We need the hand-turned ring that draws a cable plug into its receptacle and holds it there against 310 N. Take depths back from the plug's front face.

On the plug, the ring turns on a 13.0 journal between a 15.4 flange, whose rear face is at 13.6, and a steel snap ring of 15.2 outside diameter, whose front is at 15.8. It goes on from the rear, over the flange.

The receptacle has a right-hand, two-start thread: outside 17.5, root 15.5, lead 6.4. Grooves are 1.7 wide at the root, each flank leaning out 0.25 per mm. Their inlets span 54°. With the plug seated, a groove's middle is at depth 5.58, 35° before its closed end. A bump 0.25 high sits on the root 60° before that end.

The ring must pass a 30 mm hole and work with wet hands at 0 to 60 °C. Plastics must be V-0. Our moulds cannot unscrew. Make 20,000 a year.

With no unscrewing mould, a full internal thread is out. Two lugs of 50° do its work, and the mould's fingers reach their backs through two windows in the rear lip. The windows widen rearwards at 3° so that the fingers shut cleanly. The material is PA6-GF30 V0.

The lugs reach in to 15.8 diameter, 0.85 under the thread's crest. At 310 N they bear at about 27 MPa. They ride over the bump with 0.1 of interference. The last 15° of each lug is cut back to 16.2, clear of the bump, so the ring is past it before the plug seats.

The lip is 1.6 thick with a 13.3 bore, which leaves 0.6 of end play and free turning. At the windows only about 0.8 of its width remains; that is the weak spot and needs a pull test.

Ten ribs, 1.7 wide, give grip at 23.4 across.

The model, in CadQuery:

```python
"""Coupling ring."""

import math
import cadquery as cq

FIT = 0.1
PLAY = 0.15
BORE_L = 12
ROOT_R = 7.75
LEAD = 6.4
GROOVE_W, FLANK = 1.7, 0.25  # width at the root, and the lean of each flank
LUG_W, LUG_ARC = 1.45, 50
INLET_ARC = LUG_ARC + 4
DETENT_H = 0.25
END_AT = 6.6
OVERRUN = 10  # the nose is seated, and the lug at rest, so many degrees before the stop
LOCK_AT = END_AT - LEAD * OVERRUN / 360
RELIEF_ARC, RELIEF_R = 15, ROOT_R + DETENT_H + FIT  # a lug's tail is cut back, so that it is past the detent before the nose seats
DRAFT = 0.55
SHUT_OFF = 3
CHAMFER = 0.4
FILLET = 0.3
SLOPE = math.tan(math.radians(DRAFT))
CORE_R = 6.5
NOSE_L = BORE_L + 0.3
FLANGE_T = 1.3
SEAT_AT, SEAT_L = NOSE_L + FLANGE_T, 2.2  # where the ring's lip runs
RING_R, RING_L, RING_BORE_R, RING_EDGE = 10.7, 11.5, 8.95, 0.6
LIP_R, LIP_T = CORE_R + PLAY, 1.6
RING_PLAY = (SEAT_L - LIP_T) / 2
RING_BACK = SEAT_AT + SEAT_L - RING_PLAY
LUG_AT = BORE_L + RING_PLAY - LOCK_AT + (GROOVE_W - LUG_W) / 2
GRIPS, GRIP_W, GRIP_R, GRIP_L = 10, 1.7, 11.7, 10.5


def turned(points):
    """A solid of revolution from (radius, depth) points."""
    return cq.Workplane("XZ").polyline([(r, -depth) for r, depth in points]).close().revolve()


def turn(body, angle):
    return body.rotate((0, 0, 0), (0, 0, 1), angle)


def helical(r0, r1, width, depth, angle, arc, lead=LEAD):
    """A trapezoid, width wide at the thread's root, that rises at the lead from that depth and angle."""
    h0, h1 = (width / 2 + FLANK * (r - ROOT_R) for r in (r0, r1))
    path = cq.Wire.makeHelix(lead, lead * arc / 360, r0)
    solid = (
        cq.Workplane("XZ")
        .polyline([(r0, -h0), (r1, -h1), (r1, h1), (r0, h0)])
        .close()
        .sweep(path, isFrenet=True)
    )
    return turn(solid, angle).translate((0, 0, -depth))


def lug_band(r0, r1, arc, extra=0):
    """A length of a lug's helix, with so much extra on its back."""
    return helical(r0, r1, LUG_W + extra, LUG_AT + extra / 2 + LEAD * arc / 720, 90 - arc / 2, arc)


def lug_gaps():
    # Windows in the lip and channels that end in the backs of the lugs, in place of an unscrewing core.
    # They widen to the rear, so that the mould's fingers shut on its core at an angle
    inner, outer, lip = ROOT_R + PLAY, RING_BORE_R + PLAY, RING_BACK - LIP_T
    window = inner - (lip - LUG_AT) * math.tan(math.radians(SHUT_OFF))
    sector = (
        cq.Workplane("XY", origin=(0, 0, -LUG_AT))
        .polyline([(0, 0), *[polar(90 + side * LUG_ARC / 2, GRIP_R) for side in (-1, 1)]])
        .close()
        .extrude(LUG_AT - RING_BACK, taper=-SHUT_OFF)
    )
    gap = (
        turned([(inner, LUG_AT), (outer, LUG_AT), (outer + RING_L * SLOPE, RING_BACK),
                (window - LIP_T * SLOPE, RING_BACK), (window, lip)])
        .intersect(sector)
        .cut(lug_band(ROOT_R, RING_R, INLET_ARC))
    )
    return gap.union(turn(gap, 180))


def polar(angle, r):
    return r * math.cos(math.radians(angle)), r * math.sin(math.radians(angle))


front, lip = RING_BACK - RING_L, RING_BACK - LIP_T
ring = turned([(RING_R - RING_L * SLOPE, front), (RING_R, RING_BACK), (LIP_R, RING_BACK), (LIP_R, lip + PLAY), (LIP_R + PLAY, lip),
               (RING_BORE_R, lip), (RING_BORE_R + RING_L * SLOPE, front)])
# the inside corner between the bore and the lip
ring = ring.edges("%CIRCLE").edges(cq.selectors.RadiusNthSelector(2)).fillet(FILLET)
ring = ring.edges(">Z").edges(cq.selectors.RadiusNthSelector(-1)).fillet(RING_EDGE)

grips = (
    cq.Workplane("XY", origin=(0, 0, -RING_BACK))
    .polarArray(RING_R, 0, 360, GRIPS)
    .rect(2 * (GRIP_R - RING_R), GRIP_W)
    .extrude(GRIP_L, taper=DRAFT)
)
ring = (
    ring.union(grips)
    .edges()
    .filter(lambda e: e.Length() > GRIP_L and math.hypot(e.Center().x, e.Center().y) > GRIP_R - FILLET)
    .fillet(CHAMFER)
)

lug = lug_band(ROOT_R + PLAY, RING_BORE_R + CHAMFER, LUG_ARC, extra=PLAY)
relief = turn(
    cq.Workplane("XY", origin=(0, 0, -LUG_AT)).cylinder(LEAD, RELIEF_R, angle=2 * RELIEF_ARC),
    90 - LUG_ARC / 2 - RELIEF_ARC,
)
for angle in (0, 180):
    ring = ring.union(turn(lug, angle)).cut(turn(relief, angle))

result = ring.cut(lug_gaps())
```
